On the door side of a latch, this piece catches a bar that falls from above and holds it near level. The datum is the midpoint between its two screws, at y = ±18.5 mm, with x away from the frame, y up and z out from the door. The screws are 4 mm, with 90 degree heads 8 mm across that must lie below the surface. The bar, 18 mm wide and 2 mm thick, swings about x = -41, y = 2.5 mm, with its back nominally at z = 2.1 mm. It can rock 0.4 mm inward or 0.85 mm outward, and the door may sit 0.5 mm proud or sunk. A grip pin stands on it 51 mm from the pivot, with a 6 mm neck and a 9 mm head whose underside is at z = 9.1 mm. The neck must be caught when the door pulls with 300 N along x; pushes of 50 N act along z. The door has a flat 25 mm wide and 60 mm high. Make 200,000 a year for damp indoor use, without a coating that flakes.

One piece of 2 mm 430 stainless strip can be both plate and catch: a die lances a tongue from the middle and cranks it over the bar. Its gap is 2.8 mm at the crank, for 2 mm of bar, its play and a sunken door, and opens by 3 degrees to 3.7 mm at the tip for a rocking bar. The crank is also the bar's lower stop. A coined ramp round the upper end, 1.1 mm deep at the corners, lifts a low bar onto the plate.

The tongue is 12.5 mm wide, so its edge ends 0.7 mm short of the pin's neck. The 300 N pull puts about 165 MPa on its root. The 3.75 mm strips beside the window see more, nearly 230 MPa if the screws act as pins, against a yield of 260. A 14 mm tongue would leave 3 mm strips, which would yield.

The root stays 2 mm clear of the lower hole. The blank lies along the coil, so the bends cross the grain.

The model, in OpenSCAD:

```openscad
// Keeper.

$fn = 96;

T = 2;
BEND_R = T;  // the least that the strip takes
MID_R = BEND_R + T / 2;
K_FACTOR = 0.38;
CORNER_R = 1;  // sharper punch corners chip
EDGE_R = 0.4;  // die roll round the faces of plate and tongue
SCREW_PITCH = 37;
SCREW_HOLE = 5.5;  // a coined seat must leave a quarter of the strip as a land
SCREW_SINK = 8.4;  // the least that sinks the head flush
SINK_ANGLE = 90;
SCREWS = [[0, SCREW_PITCH / 2], [0, -SCREW_PITCH / 2]];
KEEPER_L = 49;
KEEPER_W = 20;
KEEPER_ARCH = 16;
LEAD_ANGLE = 25;  // a ramp round the upper end lifts the falling bar onto the plate
LEAD_Y = 13.5;  // its centre: it is 1 wide at the crown and 1.1 deep at the corners
TONGUE_W = 12.5;
TONGUE_ROOT = T + (SCREW_HOLE - SCREW_PITCH) / 2;  // one thickness clear of the lower hole
TONGUE_L = 18;  // beyond the crank
TONGUE_R = 1.5;
TONGUE_GAP = 2.8;  // at the crank
FLARE = 3;  // opens the gap to 3.7 at the tip, clear of the bar however it rocks
CRANK = 60;
KNEE = CRANK - FLARE;
RAMP_L = (T + TONGUE_GAP - 2 * MID_R * (1 - cos(CRANK))) / sin(CRANK);
CRANK_ARC = CRANK * PI / 180 * (BEND_R + K_FACTOR * T);
KNEE_ARC = KNEE * PI / 180 * (BEND_R + K_FACTOR * T);
WINDOW_L = CRANK_ARC + RAMP_L + KNEE_ARC + TONGUE_L;  // the unrolled tongue

eps = 0.01;  // overlap of joined and cut bodies

// The die roll as steps: [in from the side, down from the top].
ROLL = [for (a = [0:7.5:90]) EDGE_R * [1 - cos(a), 1 - sin(a)]];

// A convex outline as a strip's thickness, with its upper edge rolled.
module die_rolled() {
    hull()
        for (step = ROLL)
            linear_extrude(T - step[1])
                offset(delta = -step[0])
                    children();
}

// The plate's outline: straight sides and arched ends.
module arched_strip(length, width, arch) {
    hull()
        for (end = [-1, 1])
            intersection() {
                translate([0, end * (length / 2 - arch)])
                    circle(arch, $fn = 360);
                square([width, length], center = true);
            }
}

module tip_corners(width, length) {
    for (side = [-1, 1])
        translate([side * (width / 2 - TONGUE_R), length - TONGUE_R])
            circle(TONGUE_R);
}

// The tongue before it is lanced and cranked.
module window() {
    difference() {
        translate([0, TONGUE_ROOT, -T / 2])
            linear_extrude(2 * T)
                hull() {
                    translate([-TONGUE_W / 2, 0])
                        square([TONGUE_W, TONGUE_R]);
                    tip_corners(TONGUE_W, WINDOW_L);
                }
        // The plate reaches into the sides of the first bend, below its die roll.
        for (side = [-1, 1])
            translate([side * TONGUE_W / 2, TONGUE_ROOT, BEND_R + T])
                rotate([0, 90, 0])
                    linear_extrude(2 * eps, center = true)
                        difference() {
                            circle(BEND_R + T + eps);
                            circle(BEND_R + EDGE_R - eps);
                        }
    }
}

// Where a bend runs at this heading; a negative radius bends downwards.
function bend_point(centre, radius, heading) =
    centre + radius * [sin(heading), -cos(heading)];

function along(point, length, heading) =
    point + length * [cos(heading), sin(heading)];

// Places a piece of the tongue at a point of the YZ plane.
module at(point, heading) {
    translate([0, point[0], point[1]])
        rotate([heading, 0, 0])
            children();
}

module tongue_section() {
    hull()
        for (step = ROLL)
            translate([step[0] - TONGUE_W / 2, 0])
                square([TONGUE_W - 2 * step[0], T - step[1]]);
}

module straight(length) {
    translate([0, length + eps, 0])
        rotate([90, 0, 0])
            linear_extrude(length + 2 * eps)
                tongue_section();
}

module bend_up(angle) {
    rotate([0, 90, 0])
        rotate_extrude(angle = angle)
            translate([BEND_R + T, 0])
                rotate(90)
                    tongue_section();
}

module bend_down(angle) {
    rotate([0, -90, 0])
        rotate_extrude(angle = angle)
            translate([BEND_R, 0])
                rotate(-90)
                    tongue_section();
}

module tongue_shape() {
    inner = BEND_R;
    outer = BEND_R + T;
    root = [TONGUE_ROOT, outer];
    knee = along(bend_point(root, 2 * MID_R, CRANK), RAMP_L, CRANK);

    at([TONGUE_ROOT, 0], 0) straight(0);
    at(root, 0) bend_up(CRANK);
    at(bend_point(root, outer, CRANK), CRANK) straight(RAMP_L);
    at(knee, CRANK) bend_down(KNEE);
    at(bend_point(knee, -inner, FLARE), FLARE)
        hull() {
            straight(0);
            die_rolled()
                hull() tip_corners(TONGUE_W, TONGUE_L);
        }
}

// What is coined off the keeper's upper end: a cone that runs out along both sides.
module lead_in() {
    run = KEEPER_W / 4;
    translate([0, LEAD_Y, 0])
        rotate_extrude(angle = 180, $fn = 360)
            polygon([
                [KEEPER_W / 2, T],
                [KEEPER_W / 2 + run, T - run * tan(LEAD_ANGLE)],
                [KEEPER_W / 2 + run, T + eps],
                [KEEPER_W / 2, T + eps]
            ]);
}

module screw_hole() {
    slope = tan(SINK_ANGLE / 2);
    sink = (SCREW_SINK - SCREW_HOLE) / 2 / slope;
    translate([0, 0, -eps])
        cylinder(d = SCREW_HOLE, h = T + 2 * eps);
    translate([0, 0, T - sink])
        cylinder(d1 = SCREW_HOLE, d2 = SCREW_SINK + 2 * eps * slope, h = sink + eps);
}

module keeper() {
    difference() {
        union() {
            difference() {
                die_rolled()
                    offset(r = CORNER_R)
                        offset(delta = -CORNER_R)
                            arched_strip(KEEPER_L, KEEPER_W, KEEPER_ARCH);
                window();
                lead_in();
            }
            tongue_shape();
        }
        for (screw = SCREWS)
            translate(screw)
                screw_hole();
    }
}

keeper();
```
